Needed: 300,000 covers a year for a micro servo. Each closes the gear room, guides the output and carries the mounting. Datum: centre of the servo's base, X toward the motor, Z up; mm.
- Mounting face and lower seam: z = 17. Case 23 × 12; 2 mm mounting screws 27.5 apart along X.
- The middle case's deck, 20.8 × 9.6 with corners cut by 3.1, stands up to z = 17.5 and is to locate the cover.
- On x = −5.25: wheel 10 across up to z = 19.65; output wheel 9.66 up to z = 25.9, shoulder at z = 26, then a 4.9 journal.
- On x = 0.75: wheels up to 9.64 across, the upper one ending at z = 22, pinion 3.68 up to z = 26, and a fixed 1.1 pin ending at z = 27.1, to be steadied.
- The output's lug: radius 3.4 to 4.8, 36 degrees wide, top z = 26.85, centred toward −X. Stop it at ±95 degrees.
- The horn turns at z = 28.3.
- Four 1.2 screws from below at x = ±10, y = ±4.4, tips at z = 20.8.
- Loads: 80 N sideways on the journal, 0.2 N m.

The gears nearly fill the width, so the inside follows them: round wells at least 0.12 mm clear of each wheel, which leave walls of about 0.86 mm at the widest one. ABS is moulded with half a degree of draft, all of it drawn along the output axis.

The roof rises only where it must. A tower covers the output wheel and a 5.8 mm boss the pinion, both ending at z = 28, 0.3 mm under the horn. A 1 mm roof alone would be a short bearing for 80 N. A collar beneath it lengthens the 4.96 mm bore to 1.9 mm, lead-in included. The pin's tip enters a blind 1.12 mm socket by 1 mm.

Two stops join the collar to the tower's wall, with faces 67 degrees either side of +X, which gives ±95 degrees. They overlap the lug by 0.75 mm in height.

Tabs 2.2 mm thick carry 2.1 mm holes, slotted to their ends. Corner columns take the screws in 1 mm pilots, which they enter by 3.8 mm. The mouth, 20.9 × 9.7 mm, fits over the deck with 0.05 mm a side.

The model, in build123d:

```python
"""Top cover."""

import math
from collections import namedtuple
from build123d import *

CASE_L, CASE_W = 23, 12
TAB_Z = 17
TOP_Z = 24
TOWER_Z = 28
DRAFT = 0.5
SLOPE = math.tan(math.radians(DRAFT))
COVER_R = 0.5
EDGE_R = 0.3
BLEND_R = 0.2
TAB_SPAN, TAB_T = 32.7, 2.2
TAB_PITCH, TAB_HOLE, TAB_SLOT = 27.5, 2.1, 1.1  # standard micro servo mount, for 2 mm screws
TOWER_D, BOSS_D = 11.85, 5.8
PANEL_X, PANEL_L, PANEL_W, PANEL_DEPTH = 7.5, 6.8, 10.6, 0.08
ROOM_L, ROOM_W, ROOM_R, FLOOR, ROOF, INSIDE_R = 20.9, 9.7, 0.8, 1.1, 1.2, 0.3
SCREW_X, SCREW_Y, COLUMN_R = 10, 4.4, 1.5
SCREW_CLEAR, SCREW_PILOT = 1.3, 1
TOWER_ROOF, GAP = 1, 0.12  # gap from the walls to the teeth
LEAD_IN = 0.3
FLOAT = 0.05
SOCKET_PLAY = 0.02
Teeth = namedtuple("Teeth", "module count shift tip_d root_d root_r")
WHEEL_1 = Teeth(0.2, 48, -1.1, 9.56, 8.7, 0.12)
WHEEL_2 = Teeth(0.25, 39, -0.55, 10, 8.92, 0.15)
PINION_3, WHEEL_OUT = Teeth(0.35, 8, 0.25, 3.68, 2.24, 0.19), Teeth(0.35, 26, -0.1, 9.66, 8.2, 0.2)
SWOLLEN_1_D = WHEEL_1.tip_d + 0.08  # the first wheel once it has taken up water
CENTRES = 6
GEAR_2_Z, FACE_2 = 18.45, 1.2
GEAR_3_Z, FACE_3, GEAR_3_H = 20, 2, 6
OUTPUT_Z, FACE_OUT = 22.3, 3.6
PIN_D = 1.1
PIN_L = 13
PIN_Z = 14.1
THRUST_D = 2.8
OUTPUT_X = -5.25
PIN_X = OUTPUT_X + CENTRES
ROOM_2, ROOM_3, TOWER_ROOM, BOSS_ROOM = (  # the cover's round wells, at its rim, each from its widest gear
    d + 2 * (GAP + (top - TAB_Z) * SLOPE)
    for d, top in (
        (WHEEL_2.tip_d, GEAR_2_Z + FACE_2), (SWOLLEN_1_D, GEAR_3_Z + FACE_3),
        (WHEEL_OUT.tip_d, OUTPUT_Z + FACE_OUT), (PINION_3.tip_d, GEAR_3_Z + GEAR_3_H),
    )
)
TRAVEL = 95  # to each stop; the controller uses 90
JOURNAL_D = 4.9
JOURNAL_PLAY = 0.06
COLLAR_D = 6.6
LUG_ANGLE = 36
STOP_ANGLE = 30
STOP_GAP = 0.2
STOP_Z = OUTPUT_Z + FACE_OUT + STOP_GAP  # underside of the stops, the journal's collar and the pin's socket
SCREW_PLACES = [(x * SCREW_X, y * SCREW_Y) for x in (-1, 1) for y in (-1, 1)]
COLUMN_PLACES = [(x * (SCREW_X + COLUMN_R), y * (SCREW_Y + COLUMN_R)) for x in (-1, 1) for y in (-1, 1)]


def level(z):
    return Plane.XY.offset(z)


def polar(r, degrees):
    return r * math.cos(math.radians(degrees)), r * math.sin(math.radians(degrees))


def rim(part, z):
    """The outer edges of the faces that lie flat at height z."""
    return [e for f in part.faces().filter_by(Plane.XY) if abs(f.center().Z - z) < 1e-4 for e in f.outer_wire().edges()]


def sector(r0, r1, start, end):
    with BuildSketch() as outline:
        with BuildLine():
            for r in (r0, r1):
                CenterArc((0, 0), r, start, end - start)
            for angle in (start, end):
                Line(polar(r0, angle), polar(r1, angle))
        make_face()
    return outline.sketch


def drafted(length, width, radius, start, end, grows=False):
    """A round-cornered block that has these sizes at height start, and narrows by the draft toward end, or grows."""
    inset = abs(end - start) * SLOPE * (-1 if grows else 1)
    with BuildPart() as block:
        for z, less in ((start, 0), (end, inset)):
            with BuildSketch(level(z)):
                RectangleRounded(length - 2 * less, width - 2 * less, radius - less)
        loft(ruled=True)
    return block.part


ceiling, roof = TOP_Z - ROOF, TOWER_Z - TOWER_ROOF
with BuildPart() as cover:
    add(drafted(CASE_L, CASE_W, COVER_R, TAB_Z, TOP_Z))
    fillet(rim(cover, TOP_Z), EDGE_R)
    with BuildSketch(level(TOP_Z)):
        with Locations((PANEL_X, 0)):
            RectangleRounded(PANEL_L, PANEL_W, EDGE_R)
    extrude(amount=-PANEL_DEPTH, mode=Mode.SUBTRACT)

    # Mounting tabs with keyhole slots, blended into the end walls
    with BuildPart() as tabs:
        add(drafted(TAB_SPAN, CASE_W, COVER_R, TAB_Z, TAB_Z + TAB_T))
        fillet(rim(tabs, TAB_Z + TAB_T), EDGE_R)
        with BuildSketch(level(TAB_Z + TAB_T)):
            with PolarLocations(TAB_PITCH / 2, 2):
                Circle(TAB_HOLE / 2)
                Rectangle(TAB_SPAN - TAB_PITCH, TAB_SLOT, align=(Align.MIN, Align.CENTER))
        extrude(amount=-TAB_T, mode=Mode.SUBTRACT)
        mouths = tabs.edges().filter_by_position(Axis.Y, -TAB_SLOT, TAB_SLOT).filter_by_position(Axis.Z, TAB_Z + EDGE_R, TAB_Z + TAB_T - EDGE_R)
        fillet([e for e in mouths if abs(e.center().X) > TAB_SPAN / 2 - EDGE_R], BLEND_R)
    blends = CASE_L - 2 * TAB_T * SLOPE + 2 * BLEND_R
    with BuildSketch(Plane.XZ):
        with Locations((0, TAB_Z + TAB_T)):
            Rectangle(blends, 2 * BLEND_R)
            with GridLocations(blends, 0, 2, 1):
                Circle(BLEND_R, align=(Align.CENTER, Align.MIN), mode=Mode.SUBTRACT)
    extrude(amount=CASE_W / 2 - COVER_R, both=True)

    # Tower over the output gear, and boss over the gear pin
    with BuildPart() as tower:
        for x, d in ((OUTPUT_X, TOWER_D), (PIN_X, BOSS_D)):
            with BuildSketch(level(TOP_Z - FLOOR / 2)):
                with Locations((x, 0)):
                    Circle(d / 2)
            extrude(amount=TOWER_Z - TOP_Z + FLOOR / 2, taper=DRAFT)
        fillet(rim(tower, TOWER_Z), EDGE_R)

    # Gear room
    with BuildPart(mode=Mode.SUBTRACT) as gear_room:
        add(drafted(ROOM_L, ROOM_W, ROOM_R, TAB_Z, ceiling))
        with Locations(COLUMN_PLACES):
            add(drafted(4 * COLUMN_R, 4 * COLUMN_R, COLUMN_R, TAB_Z, ceiling, grows=True), mode=Mode.SUBTRACT)
        fillet(rim(gear_room, ceiling), INSIDE_R)
    for x, d, top, corner in (
        (OUTPUT_X, ROOM_2, GEAR_3_Z + LEAD_IN, FLOAT), (OUTPUT_X, TOWER_ROOM, roof, INSIDE_R / 2),
        (PIN_X, ROOM_3, ceiling, INSIDE_R / 2), (PIN_X, BOSS_ROOM, STOP_Z, FLOAT),
    ):
        with BuildPart(mode=Mode.SUBTRACT) as well:
            with BuildSketch(level(TAB_Z)):
                with Locations((x, 0)):
                    Circle(d / 2)
            extrude(amount=top - TAB_Z, taper=DRAFT)
            fillet(rim(well, top), corner)

    # Collar that lengthens the journal, boss of the pin's socket, and stops for the output gear's lug
    face = 180 - TRAVEL - LUG_ANGLE / 2
    with BuildSketch(level(STOP_Z)):
        with Locations((PIN_X, 0)):
            Circle(THRUST_D / 2)
        with Locations((OUTPUT_X, 0)):
            Circle(COLLAR_D / 2)
            for start in (face - STOP_ANGLE, -face):
                add(sector(JOURNAL_D / 2, (TOWER_ROOM + FLOOR) / 2, start, start + STOP_ANGLE))
    extrude(amount=roof - STOP_Z)

    # Journal bore, pin socket and screw pilots, each with a lead-in
    with Locations(Location((OUTPUT_X, 0, STOP_Z), (180, 0, 0))):
        CounterSinkHole((JOURNAL_D + JOURNAL_PLAY) / 2, (JOURNAL_D + JOURNAL_PLAY + LEAD_IN) / 2, TOWER_Z - STOP_Z, 60)
    with Locations(Location((PIN_X, 0, STOP_Z), (180, 0, 0))):
        CounterSinkHole((PIN_D + SOCKET_PLAY) / 2, (PIN_D + LEAD_IN) / 2, PIN_Z + PIN_L + GAP - STOP_Z, 90)
    with Locations([Location((x, y, TAB_Z), (180, 0, 0)) for x, y in SCREW_PLACES]):
        CounterSinkHole(SCREW_PILOT / 2, SCREW_CLEAR / 2, ceiling - TAB_Z, 60)

result = cover.part
```
